Bearing for the upright stem of a robotic mower's nose caster.

- Stem: zinc-plated steel rod, 10 mm. It swivels endlessly, and drops 8 mm when the nose is lifted; a 12 mm washer on its top then lands on the bush.
- Hole in the chassis tower: 26 mm deep, 14.0 mm at the foot widening to 14.5 at the top. The bush goes in from above.
- Datum: the tower's top. A screwed cap sits 2 mm above it, with a 15 mm opening, over an O-ring 17 × 2.5 mm that lies round the bush.
- At the hole's foot a separate washer takes the caster's weight and must stay free to turn.
- Side load: 50 N where the wheel meets the ground, 94 mm below the hole's foot.
- Mud and water from below, no greasing. 8,000 a year.

Without grease, and with mud about, the stem should run in acetal, which slides dry and barely swells. The bush is moulded.

The shank tapers with its hole, so it drops in and seats without a press. It is 25.7 mm long, 0.3 mm short of the washer at the foot, which therefore turns freely and carries the weight alone.

With its flange the bush guides the stem over 27.7 mm. If each half of that bears evenly, the side load gives 50 N × 101 / 13.9 = 360 N at the top and 410 N at the foot. That is about 3 MPa, little for acetal.

A moulded bore needs taper, and a tapered one would let the stem lean, so it is drilled parallel afterwards to 10.2 mm.

The flange is 17 mm across and 2 mm thick. It fills the gap under the cap, which holds the bush down, centres the O-ring and takes the landing washer. One side is cut flat for the gate, so its scar can't touch the O-ring.

The part in build123d (millimetres):

```python
"""Caster bush."""

import math
from functools import cache
from build123d import *

RIB_DRAFT = 0.6
FLOOR_Z = 92
BUSH_D = 14
BUSH_BORE = 10.2
BUSH_FLANGE = (17, 2)
BUSH_FLAT = 8
CASTER_TOWER = 120
ROD_WASHER = (10.5, 20, 2)
THRUST_Z = FLOOR_Z + ROD_WASHER[2]
BUSH_LENGTH = CASTER_TOWER - THRUST_Z - 0.3


def tan(degrees):
    return math.tan(math.radians(degrees))


@cache
def make_caster_bush():
    """z = 0 is under its flange, and its shank points up."""
    (flange, thick), bore, tip, grow = BUSH_FLANGE, BUSH_BORE / 2, BUSH_D / 2 - 0.05, BUSH_LENGTH * tan(RIB_DRAFT)
    with BuildPart() as bush:
        with BuildSketch(Plane.XZ):
            Polygon((bore, -thick), (flange / 2, -thick), (flange / 2, 0), (tip + grow, 0), (tip, BUSH_LENGTH - 0.6), (tip - 0.4, BUSH_LENGTH),
                    (bore + 0.4, BUSH_LENGTH), (bore, BUSH_LENGTH - 0.4), align=None)
        revolve(axis=Axis.Z)
        split(bisect_by=Plane.YZ.offset(BUSH_FLAT), keep=Keep.BOTTOM)  # keeps the gate's scar off the O-ring
    return bush.part


result = make_caster_bush()
```
